This sheet carries the twelve teeth of a servo motor's stator, and a hundred of them stack to 35 mm, which makes 2,000,000 a year. A 40.1 mm rotor turns inside at up to 5,000 rpm with 3.82 N m peak, and the flux alternates at 200 Hz at rated speed. The coils come ready wound on formers with a tunnel 6.2 mm wide, must be pushed on from outside, and rest 21.8 mm from the axis; a separate ring then shrinks over the teeth, with notches 6.06 mm wide and flat floors at 36.98 mm, at 15° and every 30° from there.

Coils that arrive from outside want slots that open outward, so the teeth must hang together at the bore.

- Bridges, 0.5 mm thick at their thinnest, link neighbouring teeth into one star. One stroke gives all twelve in true position. The bridges leak some flux, but they saturate, which limits the loss.
- The bore is 41 mm, a running gap of 0.45 mm to the rotor.
- The teeth are 6 mm wide and straight, so a former slides on with 0.1 mm at each side.
- At 21.8 mm they step out to a 7.6 mm shoe, which stops the former and spreads the flux at the gap.
- The tips end flat at 37 mm, 0.02 mm more than the ring's notches, for the shrink fit.

The material is 0.35 mm M270-35A, thin enough for 200 Hz. Bonding varnish on the strip turns the stack into a solid body before the coils go on.

CAD program (CadQuery, mm):

```python
"""Star lamination."""

import math
import cadquery as cq

SHEET = 0.35
TEETH, TOOTH_W, TOOTH_TIP = 12, 6, 37
STATOR_BORE = 41
SHOE_AT, SHOE_W, BRIDGE = 21.8, 7.6, 0.5
TOOTH_ANGLES = [135 + k * 360 / TEETH for k in range(TEETH)]


def polar(radius, angle):
    return radius * math.cos(math.radians(angle)), radius * math.sin(math.radians(angle))


def star_corners():
    half = [(SHOE_AT, SHOE_W / 2), (SHOE_AT, TOOTH_W / 2), (TOOTH_TIP, TOOTH_W / 2)]
    tooth = [*[(x, -y) for x, y in half], *half[::-1], polar(STATOR_BORE / 2 + BRIDGE, 180 / TEETH)]
    return [polar(math.hypot(x, y), angle + math.degrees(math.atan2(y, x))) for angle in TOOTH_ANGLES for x, y in tooth]


star = (
    cq.Workplane("XY")
    .circle(STATOR_BORE / 2)
    .polyline(star_corners())
    .close()
    .extrude(SHEET)
)

result = star
```
